Design the sealing skin of a butterfly valve's disc, for water at 20.7 bar and 0 to 80 °C, at 12,000 a year. From the disc's centre, the iron core has a web of 47 mm radius, 18 mm thick at the middle and 5 at the rim, and two 30 mm hubs that start at 13.5 and end flat at 43.9. The painted seat around it is a circle of 98.7 mm with flats 46.25 from the centre, and the corners between them have a radius of about 10. The skin must seal on the rim when shut and on both hub flats at every angle. Stems of 18 mm pass through the hub faces, and a 20 mm bush is pressed into the lower hub, whose mouth is 20.8 across, after the skin is on.

EPDM stands hot water, and compression moulding it round the core bonds it everywhere, so pressure can't lift an edge. The skin is 3 mm thick. That is enough for 0.5 mm of squeeze to compress it by about 17%.

The core stops the rubber shrinking along its surface, so it shrinks only in thickness, by about 5% or 0.15 mm. The mould is therefore cut to a radius of 50.0 and hub faces at 46.9. After shrinkage these are 49.85 and 46.75, each 0.5 mm larger than the painted seat. The corners beside the hubs get 0.05 more.

The rim is 11 mm wide with rounded edges, so it wipes onto the seat and doesn't catch. The holes in the hub faces are 21 mm across, which clears the bush and its lead-in.

CAD program (CadQuery, mm):

```python
"""Disc cover."""

import cadquery as cq

CAST_R = 3
COAT = 0.25  # epoxy, inside and out; the body is drawn bare
SEAT_D, SEAT_FLAT, SEAT_R = 99.2, 46.5, 10  # seat band, with a flat round each stem
RUBBER, RUBBER_SHRINK = 3, 0.15  # bonded, it shrinks 5% in thickness
SQUEEZE = 0.5  # of the shrunk rubber in the coated seat
OVERSIZE = SQUEEZE + RUBBER_SHRINK - COAT  # of the mould over the bare seat
CORNER_OVERSIZE = OVERSIZE + 0.05
DISC_R, DISC_FLAT = SEAT_D / 2 + OVERSIZE, SEAT_FLAT + OVERSIZE
CORE_R, CORE_FLAT = DISC_R - RUBBER, DISC_FLAT - RUBBER
WEB_T, RIM_T = 18, 5
DISC_HUB_D, DISC_HUB_END, COVER_HOLE = 30, 13.5, 21


def seat_band(grown=0):
    return (
        cq.Workplane("XZ")
        .circle(SEAT_D / 2 + grown)
        .extrude(DISC_HUB_D, both=True)
        .intersect(cq.Workplane().box(2 * SEAT_D, 3 * DISC_HUB_D, 2 * (SEAT_FLAT + grown)))
        .edges("|Y")
        .edges(">Z or <Z")
        .fillet(SEAT_R + grown)
    )


def disc_web(skin):
    """The core's web, grown by skin."""
    r, web, rim = CORE_R + skin, WEB_T / 2 + skin, RIM_T / 2 + skin
    half = (
        cq.Sketch()
        .polygon([(0, -web), (r, -rim), (r, rim), (0, web), (0, -web)])
        .vertices(">X")
        .fillet(2 + skin / 3)
        .reset()
    )
    return cq.Workplane("XY").placeSketch(half).revolve(360, (0, 0, 0), (0, 1, 0))


def disc_hubs(skin, top):
    """The core's two hubs, grown by skin."""
    r, end = DISC_HUB_D / 2 + skin, DISC_HUB_END - skin
    half = (
        cq.Sketch()
        .polygon([(0, end), (r, end), (r, top), (0, top), (0, end)])
        .vertices(">X and <Y")
        .fillet(9 + skin)
        .reset()
        .vertices(">X and >Y")
        .fillet(RUBBER / 2)
        .reset()
    )
    hub = cq.Workplane("XZ").placeSketch(half).revolve(360, (0, 0, 0), (0, 1, 0))
    return hub.union(hub.rotate((0, 0, 0), (1, 0, 0), 180))


def core_blank():
    # the only free-form edges are those where the hubs meet the web
    return (
        disc_web(0)
        .union(disc_hubs(0, CORE_R + 10))
        .edges("%BSPLINE")
        .fillet(CAST_R)
        .intersect(cq.Workplane().box(3 * CORE_R, 2 * DISC_HUB_D, 2 * CORE_FLAT))
    )


def disc_envelope():
    return (
        disc_web(RUBBER)
        .union(disc_hubs(RUBBER, DISC_FLAT))
        .intersect(cq.Workplane().box(3 * DISC_R, 2 * DISC_HUB_D, 2 * DISC_FLAT))
        .intersect(seat_band(CORNER_OVERSIZE))
    )


holes = (
    cq.Workplane()
    .pushPoints([(0, 0, CORE_FLAT + RUBBER / 2), (0, 0, -CORE_FLAT - RUBBER / 2)])
    .cylinder(RUBBER, COVER_HOLE / 2)
)

cover = disc_envelope().cut(core_blank()).cut(holes)

result = cover
```
